Design the panel that closes the lower bay of a hotel robot and slides 264.6 mm up to open it. All sizes are with the door shut, from the floor between the drive wheels: x right, y rear, z up.

The bay's mouth is x ±160, z 284 to 519, in a fascia whose front is at y −214 and x ±168. Screw heads stand 2.2 mm out of that front at x ±110, z 270 and 563. The fascia's shoulders lie at y −186. The sill below ends at z 262, and the upper bay's mouth, which must stay free, begins at z 577. Another door passes in front; it leaves you y −234 and x ±189, with corners of radius 50. Two brackets offer flat seats at y −196, each with 3.4 mm holes at x ±174.5, z 362, 454 and 545. Beside the seats the brackets turn back, with their outer faces at x ±183, from z 349 to 557.

Sliding cargo may push from inside with 90 N and must not catch on the door as it moves. The drive gives 38 N. Guests see and touch the front. 3,000 a year.

A visible, curved panel with screw bosses suits injection moulding at 3,000 a year. I use ABS, painted, with 3 mm walls.

The front lies at y −232 and the sides at x ±187, each 2 mm inside what the other door leaves. The rear edge ends at y −188, 2 mm ahead of the shoulders. The panel runs from z 264 to 568. Shut, it stays 9 mm below the upper mouth; raised, its lower edge is at 528.6, clear of its own mouth.

Eight level ribs stiffen it against the cargo. They are 1.8 mm thick, so that they don't show as sink marks. They end at y −219.5, as do the upper and lower rims, and I cement an ABS sheet over them all, 326 x 302 x 1.5 mm. Its smooth back lies at y −218, 1.8 mm ahead of the screw heads, so cargo slides over it and can't hook a rim.

Upright ribs without a sheet would miss two needs. A bottle neck, or anything else narrower than the 34 mm between two ribs, could reach in and hook a rim. And since the panel is held at its sides, such ribs would hand the 90 N on to the rims: with ABS at 2,200 N/mm², the ribs would bend by 1.7 mm and the rims, even with stiff ends, by up to 1.6 mm. That makes about 3 mm, and the other door passes 2 mm away.

Level ribs join wall and sheet into one hollow board from side to side. The middles of wall and sheet lie 11.75 mm apart, so the board's second moment of area is 302 x (3 x 1.5 / 4.5) x 11.75² = 41,700 mm⁴. Over the 349 mm between the screws, 90 N at mid-width bend it by 90 x 349³ / (48 x 2,200 x 41,700) = 0.9 mm, or by 1.7 mm if low cargo has only half the height against it. The sheet adds 0.16 kg, which takes 1.5 N of the drive's 38 N.

Three bosses on each side meet the brackets, and thin webs tie them to the side walls. At 3 mm, the side walls would clear the brackets by only 0.2 mm, too little for bent and painted sheet. So these walls are 0.5 mm thinner on the inside, from y −196 back to the edge and from z 347 to 559, which leaves 0.7 mm.

CAD program (CadQuery, mm):

```python
"""Lower door."""

import math
import cadquery as cq

SIDES = (-1, 1)
WIDTH, HEIGHT = 420, 1000
SIDE = WIDTH / 2
WALL = 3
DRAFT = 0.6
COVE, ROOT = WALL / 2, WALL / 4  # inside radii where two walls meet, and at the foot of a rib
SHUT_OFF = 3  # the lean of an open edge along which cavity and core meet
FASCIA_Y = -214
FASCIA_X = 168
SHOULDER_Y = -186
DOOR_LOW, LOWER_DOOR_HIGH = 264, 304
LOWER_DOOR_X, LOWER_DOOR_Y, LOWER_DOOR_R = 187, -232, 48
LOWER_EDGE = -188
DOOR_SEAT_Y = -196
LOWER_BOSS_X = 174.5
LOWER_BOSS_Z = (362, 454, 545)
DOOR_RIB, DOOR_RIBS = (1.8, 15), range(301, 533, 33)  # thickness and depth, and the level ribs' heights; door_passes then cuts ribs and rims back to the same depth, 9.5 behind the wall
BACK_SHEET = 1.5  # an ABS sheet, 326 x 302, cemented on ribs and rims; it is a piece of its own
BRACKET_Z, BRACKET_ROOM = (347, 559), 0.5  # beside the brackets the side walls are thinner by this
PILOT = {2.9: 2.3, 3.5: 2.8}  # thread-forming screws in plastic


def slab(y, length, zs, taper, xs=(-SIDE, SIDE)):
    """A block that runs from y along its signed length; a taper narrows its height on the way."""
    low, high = zs
    lean = abs(length) * math.tan(math.radians(taper))
    return (
        cq.Workplane("YZ", origin=(min(xs), 0, 0))
        .polyline([(y, low), (y, high), (y + length, high - lean), (y + length, low + lean)])
        .close()
        .extrude(max(xs) - min(xs))
    )


def pin(at, way, d, length, taper=0):
    """A cylinder from a point along a direction; a taper narrows it."""
    end = d / 2 - length * math.tan(math.radians(taper))
    return cq.Workplane(obj=cq.Solid.makeCone(d / 2, end, length, cq.Vector(*at), cq.Vector(*way)))


def boss(at, way, length, screw):
    """A screw boss that grows from its seat, at, back to the wall."""
    return pin(at, way, 2.1 * screw, length, -1)


def pilot(at, way, length, screw):
    return pin(at, way, PILOT[screw] + 0.1, length, 0.5)


def level_rib(y, thick, high, draft):
    """A rib that stands on the wall at y, with its rounded foot and a strip of the wall under it."""
    half, foot = thick / 2, thick / 2 + 2 * ROOT
    side = [(y - 1, foot), (y, foot), (y, half), (y + high, half - high * math.tan(math.radians(draft)))]
    return (
        cq.Workplane("YZ")
        .polyline(side + [(v, -u) for v, u in side[::-1]])
        .close()
        .extrude(SIDE, both=True)
        .edges("|X")
        .edges(cq.selectors.BoxSelector((-1, y - 0.1, -half - 0.1), (1, y + 0.1, half + 0.1)))
        .fillet(ROOT)
    )


def door_body(inset=0, past=0):
    """A door as a solid, inset by a wall; past lengthens it behind its edge."""
    outline = (DOOR_LOW + inset, DOOR_LOW + LOWER_DOOR_HIGH - inset)
    return (
        cq.Workplane("XY")
        .moveTo(0, (LOWER_DOOR_Y + inset) / 2)
        .rect(2 * (LOWER_DOOR_X - inset), -LOWER_DOOR_Y - inset)
        .extrude(HEIGHT)
        .edges("|Z")
        .fillet(LOWER_DOOR_R - inset)
        .intersect(slab(LOWER_EDGE + past, -80, outline, DRAFT))
    )


def door_passes(room=2.5):
    """The room of what lies behind a door, with about 2 mm to spare; ahead of the fascia it is 5.5 mm, for the screw heads there and the lower door's sheet."""
    x, front = FASCIA_X + room, FASCIA_Y - room
    x -= (SHOULDER_Y - FASCIA_Y) / 2 * math.tan(math.radians(SHUT_OFF - 1))  # more draft leans a side about its middle
    wider = -front * math.tan(math.radians(SHUT_OFF))
    return (
        cq.Workplane("XY")
        .polyline([(-x, front), (x, front), (x + wider, 0), (-x - wider, 0)])
        .close()
        .extrude(HEIGHT)
        .edges("|Z and <Y")
        .fillet(4.5 + room)
        .translate((0, -1.5 - BACK_SHEET, 0))
    )


# The edges along which the door's face meets its upper and lower rims are rounded inside.
hollow = door_body(WALL, 1).edges("not (|Z or >Y)").fillet(COVE)
panel = door_body().cut(hollow)
within = door_body(1.5)

# The ribs run into the curved corners; sunk by 0.1, their feet cross that curve cleanly.
rib = level_rib(LOWER_DOOR_Y + WALL - 0.1, *DOOR_RIB, DRAFT)
for z in DOOR_RIBS:
    panel = panel.union(rib.translate((0, 0, z)).intersect(within))
panel = panel.cut(door_passes())

panel = panel.cut(door_body(WALL - BRACKET_ROOM, 1).intersect(slab(DOOR_SEAT_Y, 20, BRACKET_Z, -DRAFT)))

for side in SIDES:
    for z in LOWER_BOSS_Z:
        seat = (side * LOWER_BOSS_X, DOOR_SEAT_Y, z)
        tie = slab(DOOR_SEAT_Y - 1, -20, (z - 0.8, z + 0.8), -DRAFT, (side * LOWER_BOSS_X, side * SIDE))
        panel = panel.union(boss(seat, (0, -1, 0), 30, 2.9).intersect(within))
        panel = panel.union(tie.intersect(within))
        panel = panel.cut(pilot(seat, (0, -1, 0), 12, 2.9))

result = panel
```
